- Hollow shaft of a servo motor; drives a sun gear with up to 6.3 N m at 1050 rpm.
- A 15 mm shaft runs through it, turning and sliding without touching.
- Positions from the front end, in mm:
  - sun gear: 21 mm shank, 10 long, enters the front, with its shoulder on the end face; behind it a sealing ring 15 x 21 x 3
  - ball bearing 30 x 42 x 7, from 8 to 15
  - magnet ring, bore 30, length 33, from 21
  - ball bearing 25 x 37 x 7, from 61
  - brake hub, bore 22 with one flat 10.2 from the axis, from 73.5 to 90.5
  - encoder hub, bore 20, from 91.5 to 106, with two set screws at 103.5, 90° apart, one of them on a flat
- Gear, bearings and encoder must run true to each other.
- 200 a year.

Torque hardly matters here. At the front, a tube of 28 mm outside and 21 inside sees about 2 MPa at 6.3 N m. The rings that slide on decide the shape.

I put a 33.5 mm collar between front bearing and magnets and step the diameters down from it both ways. The front bearing comes on from the front; magnets, rear bearing, brake and encoder come from behind, each over something smaller. The 28 mm stretch behind the magnets is the rear bearing's shoulder.

The bore is 16.5 mm, 0.75 clear of the inner shaft all round, and opens to 21 mm for the first 13.5 mm, for gear and seal. That leaves 1.7 mm of wall at the encoder's seat and 1.25 under the flat for one of its set screws, enough for a part that only reads the angle.

Turned from 42CrMo4, with the flats milled. The seats of bearings and encoder are ground in one clamping, between centres. The gear's seat lies inside the front end, where a centre sits, so it is ground after them, with the shaft running on its bearing seats. That makes them all run true.

The part in FreeCAD (millimetres):

```python
"""Rotor shaft."""

import math
import FreeCAD as App
import Part
from FreeCAD import Vector

FINE_EDGE = 0.3
SLIP, CLOSE = 0.04, 0.02  # off the diameter of a pilot, and of one that centres gears or an encoder
SNUG = 0.01
GEAR_W = 12
HOUSING_X = 36
HOUSING_L = 58
RING_X, RING_RECESS = HOUSING_X + HOUSING_L, 3
RING_L, GEAR_X = GEAR_W + 2 * RING_RECESS, RING_X + RING_RECESS
FRONT_BEARING, REAR_BEARING = (30, 42, 7), (25, 37, 7)  # 6806, 6805
FLANGE_X = RING_X + RING_L
FLANGE_L = 11
FLANGE_PILOT_L = 2
CASING_X = FLANGE_X + FLANGE_L
STATOR_HOUSING_L = 60
STATOR_ROOM = 48
BRAKE_X = CASING_X + STATOR_HOUSING_L
BRAKE_L = 18
ENCODER_X = BRAKE_X + BRAKE_L
ENCODER_HUB_Z = (0.5, 15)
SUN_X = GEAR_X
SUN_W = GEAR_W + 1
SUN_SHANK = 21
SUN_SHANK_L = 10
SEAL = (15, 21, 3)
ROTOR_X = SUN_X + SUN_W
ROTOR_BORE = 16.5
ROTOR_TAIL = 22
ROTOR_FLAT = 10.2
ENCODER_SEAT = 20
ENCODER_FLAT = 9.5
MAGNET_L = 33
ROTOR_COLLAR, ROTOR_MAGNETS, ROTOR_SHOULDER = (CASING_X + z - ROTOR_X for z in (FLANGE_PILOT_L, 8, STATOR_ROOM))
ROTOR_STEP, ROTOR_L = (ENCODER_X + z - ROTOR_X for z in ENCODER_HUB_Z)
ROTOR_OUT = [
    (28, 0, ROTOR_COLLAR - FRONT_BEARING[2]),
    (FRONT_BEARING[0] + SNUG, ROTOR_COLLAR - FRONT_BEARING[2], ROTOR_COLLAR),
    (33.5, ROTOR_COLLAR, ROTOR_MAGNETS),
    (30, ROTOR_MAGNETS, ROTOR_MAGNETS + MAGNET_L),
    (28, ROTOR_MAGNETS + MAGNET_L, ROTOR_SHOULDER),
    (REAR_BEARING[0] + SNUG, ROTOR_SHOULDER, ROTOR_SHOULDER + REAR_BEARING[2] + 1),
    (ROTOR_TAIL - SLIP, ROTOR_SHOULDER + REAR_BEARING[2] + 1, ROTOR_STEP),
    (ENCODER_SEAT - CLOSE, ROTOR_STEP, ROTOR_L),
]
ROTOR_IN = [(SUN_SHANK, 0, SUN_SHANK_L + SEAL[2] + 0.5), (ROTOR_BORE, SUN_SHANK_L + SEAL[2] + 0.5, ROTOR_L)]
ROTOR_FLATS = [(ROTOR_FLAT, BRAKE_X - ROTOR_X), (ENCODER_FLAT, ROTOR_STEP + 8)]  # from the axis, from where on: for the brake's hub, and for one of the encoder's set screws


def contour(steps, edge, inside=False):
    """Radius and height along turned steps, with a chamfer on each corner that stands out; a taper has two diameters."""
    side, points = -1 if inside else 1, []
    ends = [d if isinstance(d, tuple) else (d, d) for d, _, _ in steps]
    for k, ((d0, d1), (_, z0, z1)) in enumerate(zip(ends, steps)):
        rise = [side * (d - ends[n][n < k]) / 2 if 0 <= n < len(steps) else math.inf for d, n in ((d0, k - 1), (d1, k + 1))]
        (c0, c1), lean = (min(edge, r) if r > 0 else 0 for r in rise), (d1 - d0) / 2 / (z1 - z0)
        points += [(d0 / 2 - side * c0, z0), (d0 / 2 + lean * c0, z0 + c0), (d1 / 2 - lean * c1, z1 - c1), (d1 / 2 - side * c1, z1)]
    return [p for k, p in enumerate(points) if k == 0 or math.dist(p, points[k - 1]) > 1e-6]


def turn(outer, inner, edge):
    points = [Vector(r, 0, z) for r, z in contour(outer, edge) + contour(inner, edge, True)[::-1]]
    section = Part.Face(Part.makePolygon(points + points[:1]))
    return section.revolve(Vector(0, 0, 0), Vector(0, 0, 1), 360)


shaft = turn(ROTOR_OUT, ROTOR_IN, FINE_EDGE)
for flat, start in ROTOR_FLATS:
    shaft = shaft.cut(Part.makeBox(ROTOR_TAIL, ROTOR_TAIL, ROTOR_L, Vector(flat, -ROTOR_TAIL / 2, start)))

result = shaft
Part.show(result)
```
